An arm that carries a 620 kg power pack is hinged to the back of a boom. Two plates, one above the arm and one below it, hold the upright hinge pin; design one pattern for both, 50 a year.

Take the hinge axis as datum. The boom is 220 mm wide, its flat back lies 80 mm in front of the axis, and its side plates run on forward from there. The 50 mm pin sits in a turned boss of 76 mm outside diameter. The pin's keeper takes an M10 screw 70 mm to one side of the axis. The arm has an upright 26 mm bore for a 25 mm locking pin, 140 mm from the axis. It must lock straight back, square to either side, and halfway between. The pack's overhang pulls or pushes each plate level with about 30 kN, and the lower one also carries 8 kN of weight.

The pull of 30 kN would try to peel a plate that was welded only to the boom's back. I let the plate straddle the boom: a slot 220.4 mm wide, with two legs that reach 135 mm along the side plates. Their welds take the pull in shear. The legs taper to 16 mm at their tips, so the stiffness fades out along the boom.

Around the axis the plate is a disc of 180 mm radius. Five 26 mm holes lie on the 140 mm radius, 45° apart, with 27 mm of plate outside each. They match the arm's bore, so the locking pin has 1 mm of clearance, less the paint.

The thickness is 20 mm in S355, which also gives the pin's boss a long weld seat and the M10 screw enough thread. The outline, the slot and the large holes are one laser cut; the M10 hole is drilled and tapped. The boss goes into a 76.4 mm hole and is bored in line after welding.

CAD program (CadQuery, mm):

```python
"""Hinge plate."""

import math
import cadquery as cq

WELD_GAP = 0.4  # a cut hole is so much larger than the tube that is welded in it
BOSS = {40: 66, 50: 76, 60: 86}  # pin: diameter of the boss in its plate
FLAG = {40: (32, 30, 62), 50: (42, 38, 70), 60: (42, 38, 70)}  # pin: neck, flag's radius, reach to its screw
FLAG_SCREW = 10
TUBE = 200
FIN_T = 10
FIN_BACK = (410, 1535)
HINGE_Y = 490
HINGE_T = 20
HINGE_R = 180
INDEX_R = 140
INDEX_STEP = 45
LOCK_PIN = 25


def polar(radius, angle):
    return radius * math.cos(math.radians(angle)), radius * math.sin(math.radians(angle))


half, back = TUBE / 2 + FIN_T + 0.2, FIN_BACK[0] - HINGE_Y
waist_x, waist_y = half + 24, -150
foot_x, foot_y = half + 16, -215

# where the straight flank touches the round head
touch = math.atan2(waist_y, waist_x) + math.acos(HINGE_R / math.hypot(waist_x, waist_y))
touch_x, touch_y = polar(HINGE_R, math.degrees(touch))

piece = (
    cq.Workplane("XY")
    .moveTo(touch_x, touch_y)
    .threePointArc((0, HINGE_R), (-touch_x, touch_y))
    .lineTo(-waist_x, waist_y)
    .lineTo(-foot_x, foot_y)
    .lineTo(-half, foot_y)
    .lineTo(-half, back)
    .lineTo(half, back)
    .lineTo(half, foot_y)
    .lineTo(foot_x, foot_y)
    .lineTo(waist_x, waist_y)
    .close()
    .extrude(HINGE_T)
)

# the waist and the outer corners of the feet
piece = piece.edges("|Z").filter(lambda e: abs(e.Center().y - waist_y) < 0.01).fillet(100)
piece = (
    piece.edges("|Z")
    .filter(lambda e: abs(e.Center().y - foot_y) < 0.01 and abs(e.Center().x) > half + 1)
    .fillet(6)
)

piece = (
    piece.faces(">Z")
    .workplane(origin=(0, 0, 0))
    .pushPoints([(0, 0)])
    .hole(BOSS[50] + WELD_GAP)
    .pushPoints([polar(INDEX_R, INDEX_STEP * k) for k in range(5)])
    .hole(LOCK_PIN + 1)
    .pushPoints([(-FLAG[50][2], 0)])
    .hole(FLAG_SCREW)
)

result = piece
```
